The right drive wheel of a robot vacuum hangs on a swinging gear case. Design that case. Datum: pivot axis at the case's inboard face; x to the axle, 3 degrees above level when the robot stands; y up, square to x; depth outboard.

- Motor: 24.4 x 31, inboard on the pivot axis; two M2.5 holes 17 apart, square to a line 35 degrees above x.
- 2 mm gear pins, depth -2 to 14: (11.9, 8.3), (29.3, 8.5); gears 23.7 and 28.4 across.
- Axle: (48.5, 0), gear 34.5 across; bearing 16 x 5, depth -4.2 to 0.8.
- Lid: at depth 13, with three 6.4 mm screw bosses down to 11.8; it holds the axle's other bearing, depth 9 to 13.
- Tyre: 65 across, outer face at -0.8, hollow inside.
- Chassis cradle: 28.3 across, depth -27.3 to -24.8; thrust ribs at -28.15.
- Spring: pulls 9.4 N along x at (-10.3, 32.6), depth 8.2; its hook must stay on.
- Stops: a level roof 26.5 above the pivot; after 31 degrees of drop, its front edge, 11.65 behind the pivot.

Worst load: 27 N at the tyre. Dusty. 100,000 yearly.

Gear centres must hold beside a warm motor, so the case is glass-filled nylon, moulded in one piece with everything that locates on it.

The shell follows the gears as overlapping circles, with a 1.8 mm plate and similar walls. Inboard, a 28 mm sleeve holds the motor and is also the pivot's journal. Draft inside and out thins it from 2 mm at the root to 1.4 at the end.

The axle's bearing sits in a boss that reaches into the hollow wheel. With the tyre 8 mm inboard of it, 27 N becomes about 45 N there: 45 / (16 × 5) = 0.6 MPa. The pins press into blind holes of 1.98 mm.

A lug carries the spring's 3 mm peg and lands on the roof's edge at full drop. The hook pulls 5.2 mm above the lug: 49 N mm, or 18 MPa. The peg leans 1 degree away from the spring, and a 1.2 mm barb keeps the hook on.

The recesses for the lid's bosses break through the wall. At 7.5 mm across they would leave slots 0.55 mm wide and 1.2 mm high, which let dust into the gears; at 6.8 mm they leave 0.2 mm, and grease wiped round each boss fills that. Beside two of them, a 4 mm cut takes away slivers of wall, as thin as 0.17 mm, that the mould wouldn't fill. The motor screws' 5 mm heads would stand 0.2 mm up on the cove round the floor, so each has a flat seat 5.4 mm across, level with the plate.

CAD program (CadQuery, mm):

```python
"""Right arm case: the left one, mirrored, so that depth outboard runs along -z."""

from math import acos, atan2, cos, degrees, dist, pi, radians, sin, tan
import cadquery as cq

DRAFT = 0.6
SHUT_OFF = 3  # lean of an edge along which the mould's halves shut on each other
SMALL = 2.2
PRESS, PIN_SEAT = 0.05, 1.98  # interference of bearings and stems in mouldings; hole of a 2 mm gear pin
TYRE_D = 65
PIVOT_Y, PIVOT_Z, ARM_LENGTH, ARM_DROP = -44, 30, 48.5, 31
CASE_DEPTH = 13
PLATE = 1.8
SLEEVE_R = 14.2
SLEEVE_LENGTH = 28
WHEEL_STAGES = [(0.5, 12, 46), (0.6, 12, 46), (0.7, 12, 48)]  # module, pinion, wheel: 58.8 to 1
SHIFT = 0.35
FIRST_GEAR_ANGLE = 35
WHEEL_MOTOR_PITCH = 17
CASE_EARS = [(29.5, -9.2), (-2, 14.8), (44, 20.4)]
EAR_SLIVERS = [(31.7, -6.2), (-1.2, 11.5)]  # where the wall would run out thin between a boss's recess and the gears' rooms
ARM_STOP_Y = -32.35
SPRING_Z = 62
SPRING_Y = (-56, 34)
SPRING_PEG_D, SPRING_PEG_LEAN, BARB, BARB_Z = 3, 1, 1.2, (9.2, 11.2)
PIN_ROOM = (-2.6, 14.2)


def polar(r, angle, about=(0, 0)):
    return about[0] + r * cos(radians(angle)), about[1] + r * sin(radians(angle))


def bearing_to(a, b):
    return degrees(atan2(b[1] - a[1], b[0] - a[0]))


def disc(d, at, z0, z1, taper=DRAFT):
    """A disc at z0, extruded to z1; it narrows on the way by the taper."""
    height = abs(z1 - z0)
    way = cq.Vector(0, 0, 1 if z1 > z0 else -1)
    end_r = d / 2 - height * tan(radians(taper))
    return cq.Workplane(obj=cq.Solid.makeCone(d / 2, end_r, height, cq.Vector(at[0], at[1], z0), way))


def prism(points, z0, z1, taper=DRAFT):
    """The counterclockwise polygon at z0, extruded to z1; it narrows on the way by the taper."""
    inset = abs(z1 - z0) * tan(radians(taper))
    base = [cq.Vector(x, y, z0) for x, y in points]
    end = []
    for before, here, after in zip(base[-1:] + base, base, base[1:] + base[:1]):
        u, v = (here - before).normalized(), (after - here).normalized()
        w = (u + v) * (inset / (1 + u.dot(v)))
        end.append(here + cq.Vector(-w.y, w.x, z1 - z0))
    sides = [[a, b, d, c] for a, b, c, d in zip(base, base[1:] + base[:1], end, end[1:] + end[:1])]
    faces = [cq.Face.makeFromWires(cq.Wire.makePolygon(outline, close=True)) for outline in [base, end] + sides]
    return cq.Workplane(obj=cq.Solid.makeSolid(cq.Shell.makeShell(faces)))


def bore(places, d, z0, z1):
    return cq.Workplane("XY", origin=(0, 0, z0)).pushPoints(places).circle(d / 2).extrude(z1 - z0)


def fit_bore(at, d, mouth, end, lead=0.4):
    """Seats of bearings and pins, with a lead-in chamfer at the mouth."""
    way = 1 if end > mouth else -1
    return (
        cq.Workplane("XZ", origin=(at[0], at[1], 0))
        .polyline([(0, mouth), (d / 2 + lead, mouth), (d / 2, mouth + way * lead), (d / 2, end), (0, end)])
        .close()
        .revolve(360, (0, 0, 0), (0, 1, 0))
    )


def pilot(d):
    return round(0.8 * d, 1)


def centres(stage):
    return stage[0] * (stage[1] + stage[2]) / 2


def tip_radius(stage):
    return stage[0] * (stage[2] / 2 + 1 - SHIFT)


ARM_RISE = degrees(pi / 2 - acos((TYRE_D / 2 - PIVOT_Z) / ARM_LENGTH))
FIRST_GEAR = polar(centres(WHEEL_STAGES[0]), FIRST_GEAR_ANGLE)
AXLE = (ARM_LENGTH, 0)
SPAN, NEAR, FAR = dist(FIRST_GEAR, AXLE), centres(WHEEL_STAGES[1]), centres(WHEEL_STAGES[2])
SECOND_GEAR = polar(NEAR, bearing_to(FIRST_GEAR, AXLE) + degrees(acos((SPAN**2 + NEAR**2 - FAR**2) / (2 * SPAN * NEAR))), FIRST_GEAR)
WHEEL_SHAFTS = [(0, 0), FIRST_GEAR, SECOND_GEAR, AXLE]
WHEEL_ROOMS = [11.4] + [tip_radius(stage) + 0.7 for stage in WHEEL_STAGES]
WHEEL_MOTOR_HOLES = [polar(WHEEL_MOTOR_PITCH / 2, FIRST_GEAR_ANGLE + way) for way in (90, -90)]


def on_arm(y, z, drop=0):
    """A point of the robot's side view, in the frame of a wheel arm that has dropped so far."""
    return polar(dist((y, z), (PIVOT_Y, PIVOT_Z)), bearing_to((PIVOT_Y, PIVOT_Z), (y, z)) - ARM_RISE + drop)


def lobes(shafts, radii, by, z0, z1):
    first, *others = [disc(2 * (r + by), at, z0, z1) for at, r in zip(shafts, radii)]
    for other in others:
        first = first.union(other)
    return first


def under_barb():
    """The room under the barb of the spring's peg. The mould forms it from the wheel's side, through a corner of the lug."""
    x, y = on_arm(SPRING_Y[0], SPRING_Z)
    return prism([(x, y - 1.8), (x, y + 3), (x - 4, y + 3), (x - 4, y - 5.8)], BARB_Z[0], -1, -SHUT_OFF)


def make_left_arm_case():
    peg = on_arm(SPRING_Y[0], SPRING_Z)
    lug = [on_arm(-56, 36), on_arm(-40, 46), on_arm(ARM_STOP_Y, 50, ARM_DROP), on_arm(ARM_STOP_Y, 61, ARM_DROP), polar(2.4, 50, peg), polar(2.4, 115, peg), polar(2.4, 180, peg)]
    case = lobes(WHEEL_SHAFTS, WHEEL_ROOMS, 1.6, 0, CASE_DEPTH)
    for ear in CASE_EARS:
        case = case.union(disc(6.6, ear, 0, CASE_DEPTH))

    # lug and peg of the suspension spring
    case = case.union(prism(lug, 0, 3)).cut(under_barb())
    peg_top = cq.Face.makeFromWires(
        cq.Wire.makeCircle(SPRING_PEG_D / 2, cq.Vector(peg[0], peg[1], BARB_Z[0]), cq.Vector(0, 0, 1))
    )
    lean = cq.Vector(BARB_Z[0] * tan(radians(SPRING_PEG_LEAN)), 0, -BARB_Z[0])
    case = case.union(cq.Workplane(obj=cq.Solid.extrudeLinear(peg_top, lean)))
    head = (
        cq.Workplane("XY", origin=(peg[0] - BARB / 2, peg[1], BARB_Z[0]))
        .slot2D(BARB + SPRING_PEG_D, SPRING_PEG_D)
        .extrude(BARB_Z[1] - BARB_Z[0], taper=DRAFT)
    )
    case = case.union(head)

    # motor sleeve, bearing seat and pin bosses on the wheel's side
    case = (
        case.union(disc(2 * SLEEVE_R + 0.2, (0, 0), 0, -SLEEVE_LENGTH))
        .union(bore([(0, 0)], 2 * SLEEVE_R + 0.2, 0, 1.2))
        .union(disc(19.6, AXLE, 0, -5.5))
    )
    for shaft in WHEEL_SHAFTS[1:3]:
        case = case.union(disc(5, shaft, 0, PIN_ROOM[0] - 0.8))
    case = case.cut(disc(24.6, (0, 0), 0, -SLEEVE_LENGTH - 1, -DRAFT))
    case = case.edges("%CIRCLE").filter(lambda e: abs(e.Center().z) < 0.01 and e.IsClosed()).fillet(0.8)

    for shaft, r in zip(WHEEL_SHAFTS, WHEEL_ROOMS):
        room = disc(2 * (r - 0.15), shaft, PLATE, CASE_DEPTH + 1, -DRAFT)
        case = case.cut(room.faces("<Z").edges().fillet(0.8))
    case = case.cut(bore(CASE_EARS, 6.8, CASE_DEPTH - 1.2, CASE_DEPTH + 1))  # close round the lid's bosses, against dust
    case = case.cut(bore(EAR_SLIVERS, 4, CASE_DEPTH - 1.2, CASE_DEPTH + 1))
    for ear in CASE_EARS:  # pilot holes for self-tapping screws, on tapered pins
        case = case.cut(disc(pilot(SMALL), ear, CASE_DEPTH - 1.2, PLATE + 1, 0.55))
    case = case.cut(fit_bore(AXLE, 16 - PRESS, PLATE, -4.2, 0.6))  # 688 bearing
    case = case.cut(bore([AXLE], 13, -6, 0))
    for shaft in WHEEL_SHAFTS[1:3]:
        case = case.cut(fit_bore(shaft, PIN_SEAT, PLATE, PIN_ROOM[0], 0.3))
    case = case.cut(bore([(0, 0)], 7.6, -1, PLATE))  # 370 motor face: the pinion passes, two M2.5 at 17
    case = case.cut(bore(WHEEL_MOTOR_HOLES, 2.7, -1, PLATE))
    return case.cut(bore(WHEEL_MOTOR_HOLES, 5.4, PLATE - 0.02, PLATE + 1))  # flat seats of the screws' heads, cut into the cove


result = make_left_arm_case().mirror("XY")
```
